- Job: hold the fixed inner tube of a spraying drone's arm between two frame plates. Two of these pieces, 127 mm apart, hold each tube.
- Datum: the tube's axis.
- Tube: carbon, 40 mm outside, 1.5 mm wall. At the inner piece it has a 3.2 mm hole in its top.
- Plates: their inner faces lie 23 mm above and below the axis. Each has two 3.4 mm holes, 26 mm to either side of it.
- Load: up to 751 N up or down, from 170 N of lift at the arm's end. The tube must neither turn nor slide.
- Environment: crop chemicals and washing; when wet, the carbon corrodes bare metal that it touches.
- Number: 3,200 a year, the same piece at both places.

The piece fills the 46 mm between the plates and grips a round tube, so a flat profile with a bore does the whole job. It is laser-cut from 7.94 mm 5052-H32 plate and anodised.

The bore is 40.2 mm, which leaves 0.1 mm all round for epoxy. The glue holds the tube against turning and keeps the carbon off the metal. The load bears on 40 x 7.94 mm, only 2.4 MPa.

The outline is 62 mm wide. That leaves 4.2 mm of metal between each bolt hole and the bore, and 3.3 mm outside it. The 3.4 mm holes run the full 46 mm, so through bolts clamp plate, piece and plate together. They are drilled edgewise in a jig.

An M3 thread in the top takes a set screw that enters the tube's hole as a key. Every piece has it, though only the inner ones use it, so there is one part to stock.

The model, in CadQuery:

```python
"""Root clamp. Two are bonded to each root tube, the inner one also keyed, and bolted between the plates.
Drawn flat: the tube's axis is z and the top is at +y, so RIGHT points down through the piece."""

import cadquery as cq

RIGHT = (0, -1, 0)
SIDES = (-1, 1)
CLEAR = {3: 3.4, 4: 4.5, 5: 5.5}

GAP = 46
CLAMP_T, CLAMP_HALF, CLAMP_BOLT_Y, CLAMP_BORE = 7.94, 31, 26, 40.2

top = cq.Plane(origin=(0, GAP / 2, CLAMP_T / 2), xDir=(1, 0, 0), normal=RIGHT)
bolt_holes = cq.Workplane(top).pushPoints([(k * CLAMP_BOLT_Y, 0) for k in SIDES]).circle(CLEAR[3] / 2).extrude(GAP)
tapped_hole = cq.Workplane(top).circle(3 / 2).extrude(3.2)

result = (
    cq.Workplane("XY")
    .rect(2 * CLAMP_HALF, GAP)
    .extrude(CLAMP_T)
    .edges("|Z")
    .fillet(2)
    .cut(cq.Workplane("XY").circle(CLAMP_BORE / 2).extrude(CLAMP_T))
    .cut(bolt_holes)
    .cut(tapped_hole)
)
```
